- Covers half of a delivery robot's base. One part should serve front and rear, turned round; 400 a year.
- Heights from the floor, in mm. Below: a skirt with its rim at 122, 538 wide and 562 long over both halves. Above: the tower's cover from 400.5, 498 wide and 468 long. The sides should flow from one to the other.
- The two halves meet at the robot's middle.
- A removable hatch fills the end: 352 wide at its foot, 312 at its top, which is at 366, with 25 mm corners. Tongues on the hatch tuck in behind the cover.
- An oval card-reader pad, 55 x 25, sits above the front hatch, centred at 383.
- Steel and aluminium tabs with M4 threads wait on each side: at 135, 115 from the robot's middle, and at 374, 110 from it.
- Wiped daily, 10 to 35 °C, bumped by trolleys.

Two large covers per robot, curved both ways, are cheapest as one thermoformed shape in 3 mm ABS, used twice. For that, front and rear must match, so each half is the same about the robot's middle. The sides close in by 3° toward the end, and the shell pulls off its tool in that direction.

It runs from 124 to 399.5 mm, which leaves 2 mm above the skirt and 1 mm under the tower. The two halves also meet with a 1 mm gap.

The hatch's opening is routed 1 mm larger all round and is open at the foot. The band left above it is 32.5 mm high: enough for the 25 mm pad, and for the hatch's tongues to hook behind.

ABS grows more than the metal frame. Over the 239 mm between the screw rows, 20 °C makes about 0.4 mm. The holes are therefore 5.5 mm for M4 screws, which lets the skin float by 0.75 mm each way.

The model, in FreeCAD:

```python
"""Base shell."""

import math
import FreeCAD as App
import Part
from FreeCAD import Vector

FRONT = -1  # sign of y
SIDES = (-1, 1)  # signs of x
WALL = 3
SEAM = 1
SKIN_HOLE = {4: 5.5, 5: 6.6}
SKIN_ROWS = [  # z, half width, half length, half width of the end face, its crown, front corner, rear corner, rear draft
    (40, 267, 283, 184, 16, 100, 100, 3),
    (124, 264, 276, 178, 16, 100, 100, 3),
    (260, 258, 261, 168, 15, 100, 100, 3),
    (400, 249, 234, 162, 11, 92, 92, 3),
    (450, 244, 219, 160, 6, 87, 84, 3),
    (520, 234, 200, 160, 0, 80, 66, 3),
    (650, 213, 200, 160, 0, 74, 46, 3),
    (740, 198, 200, 160, 0, 70, 40, 3),
    (790, 198, 200, 160, 0, 70, 40, 3),
    (880, 206, 200, 160, 0, 68, 40, 5),
    (1140, 225, 200, 160, 0, 64, 46, 10),
]
FRONT_DRAFT = 3
FOOT_Z = 124
SEAM_Z = 400
BASE_RUN = (80, 440)
STATION = 20
RUN_OFF = 15
HATCH_TOP = 366
HATCH_HALF_FOOT = 176
HATCH_HALF_TOP = 156
HATCH_CORNER = 25


def mirrored(half):
    return half + [(-x, z) for x, z in reversed(half)]


def skin_row(z):
    """The sizes of SKIN_ROWS at any height, on curves that never overshoot the rows."""
    rows, last = SKIN_ROWS, len(SKIN_ROWS) - 2
    k = max(0, min(last, sum(row[0] <= z for row in rows) - 1))

    def slope(i, c):
        p, q = ((rows[j + 1][c] - rows[j][c]) / (rows[j + 1][0] - rows[j][0]) for j in (max(i - 1, 0), min(i, last)))
        return 2 * p * q / (p + q) if p * q > 0 else 0

    h = rows[k + 1][0] - rows[k][0]
    t = (z - rows[k][0]) / h
    return [(1 + 2 * t) * (1 - t) ** 2 * rows[k][c] + t * (1 - t) ** 2 * h * slope(k, c)
            + t * t * (3 - 2 * t) * rows[k + 1][c] + t * t * (t - 1) * h * slope(k + 1, c) for c in range(1, 8)]


def bezier(points):
    curve = Part.BezierCurve()
    curve.setPoles(points)
    return curve.toShape()


def half_plan(row, end, z, side_in=0, end_in=0, past=0):
    """Five edges round the front or rear half: drafted side, corner, crowned face, corner, side."""
    wide, reach, flat = row[:3]
    crown, corner, draft = row[3], row[4 + (end > 0)], math.tan(math.radians(row[6] if end > 0 else FRONT_DRAFT))
    shoulder = reach - crown - corner
    a = Vector(wide - side_in + draft * past, -end * past, z)
    b = Vector(wide - side_in - draft * shoulder, end * shoulder, z)
    c = Vector(flat, end * (reach - crown - end_in), z)
    b1 = b + Vector(-draft, end, 0) * (0.55 * abs(c.y - b.y))
    c1 = c + Vector(1, -end * 2 * crown / flat, 0) * (0.55 * (b.x - c.x))
    runs = [[a, b], [b, b1, c1, c], [c, Vector(0, c.y + end * 2 * crown, z), Vector(-c.x, c.y, z)]]
    runs += [[Vector(-p.x, p.y, z) for p in reversed(run)] for run in runs[1::-1]]
    return [bezier(run) for run in runs]


def skin(end, run, inset=0):
    """The front or rear half of the body as a solid; with an inset, the room inside it, which runs on past the middle."""
    sections = []
    for z in range(run[0], run[1] + 1, STATION):
        side_in, end_in = (inset * math.hypot(1, (above - below) / 2) for above, below in zip(skin_row(z + 1)[:2], skin_row(z - 1)))
        edges = half_plan(skin_row(z), end, z, side_in, end_in, RUN_OFF * (inset > 0))
        closing = Part.makeLine(edges[-1].Vertexes[-1].Point, edges[0].Vertexes[0].Point)
        sections.append(Part.Wire(edges + [closing]))
    return Part.makeLoft(sections, True, False, False, 8)


def side_seat(side, y, z):
    """A place on the side of the skin and the outward normal there."""
    def surface(y, z):
        row = skin_row(z)
        return Vector(side * (row[0] - abs(y) * math.tan(math.radians(row[6] if y > 0 else FRONT_DRAFT))), y, z)

    point = surface(y, z)
    normal = (surface(y + 0.01, z) - point).cross(surface(y, z + 0.01) - point)
    normal.normalize()
    return point, normal * math.copysign(1, normal.x * side)


def hatch_cutter(end, out=0):
    taper = (HATCH_HALF_FOOT - HATCH_HALF_TOP) / (HATCH_TOP - FOOT_Z)
    corners = mirrored([(HATCH_HALF_FOOT + out + 40 * taper, FOOT_Z - 40), (HATCH_HALF_TOP + out, HATCH_TOP + out)])
    points = [Vector(x, 0, z) for x, z in corners]
    prism = Part.Face(Part.makePolygon(points + points[:1])).extrude(Vector(0, end * 300, 0))
    return prism.makeFillet(HATCH_CORNER + out, [e for e in prism.Edges if e.BoundBox.YLength > 299])


def both_sides(y, z):
    return [side_seat(side, y, z) for side in SIDES]


FOOT_SEATS, UNDER_SEAM_SEATS = both_sides(-115, 135), both_sides(-110, 374)


def shell(run, low, high):
    """The front half of the skin between two heights, open at the middle."""
    room = Part.makeBox(600, 300 - SEAM / 2, high - low, Vector(-300, -300, low))
    return skin(FRONT, run).common(room).cut(skin(FRONT, run, WALL))


def skin_holes(places, d):
    depth, above = WALL + 3, 2
    return [Part.makeCylinder(d / 2, depth + above, point - normal * depth, normal) for point, normal in places]


BASE_SHELL_HOLES = [(FOOT_SEATS + UNDER_SEAM_SEATS, SKIN_HOLE[4])]

part = shell(BASE_RUN, FOOT_Z, SEAM_Z - SEAM / 2)
part = part.cut(hatch_cutter(FRONT, SEAM))
for places, d in BASE_SHELL_HOLES:
    for hole in skin_holes(places, d):
        part = part.cut(hole)

result = part
Part.show(result)
```
